Two geared fingers close our robot's gripper, and each needs a shaft: 40 a year in all.

The shaft runs in two sintered bronze bushes, 4 mm bore and 3 mm long, pressed flush into cheeks whose inner faces are 42 mm apart. Measured from the middle between the cheeks, the finger covers -10 to +10 mm and a gear, module 0.8 with 29 teeth, covers +14 to +20. Both must turn with the shaft and slide on from an end. They are then secured with adhesive.

The finger takes up to 2 Nm, and the gear's teeth push sideways with about 470 N. Nothing may stand out beyond the cheeks, which are 3 mm thick. The gripper is open to rain and dirt.

Hexagon bar, 5 mm across flats, drives finger and gear by its shape. There are no keyways to weaken so thin a shaft, and the adhesive only has to stop them sliding. Taken as a 5 mm round bar, 2 Nm twists it with 16 x 2000 / (π x 125) = 81 MPa.

The gear sits close to one bush, which then carries about 470 x 39.5 / 45 = 413 N. That bends the hexagon at the gear with roughly 175 MPa. For 42CrMo4 bought at 30 HRC both are low, so no heat treatment follows.

Only the ends are turned, to 3.95 mm journals that run in the bushes. The hexagon is 41.8 mm long, which leaves 0.1 mm at each cheek, and its shoulders keep the shaft in place. At 48 mm overall the ends are flush with the cheeks' outer faces. Nickel plating keeps off rust.

CAD program (CadQuery, mm):

```python
"""Finger shaft."""

import math
import cadquery as cq

SLIP = 0.05
PALM_T = 42
CHEEK_T = 3
HEX = 5
JOURNAL_D = 4


def make_finger_shaft():
    half, journal = PALM_T / 2 - 0.1, JOURNAL_D - SLIP
    pin = (
        cq.Workplane("XY")
        .cylinder(PALM_T + 2 * CHEEK_T, journal / 2)
        .faces("|Z")
        .edges()
        .chamfer(0.3)
    )
    return (
        cq.Workplane("XY", origin=(0, 0, -half))
        .polygon(6, HEX / math.cos(math.pi / 6))
        .extrude(2 * half)
        .union(pin)
    )


result = make_finger_shaft()
```
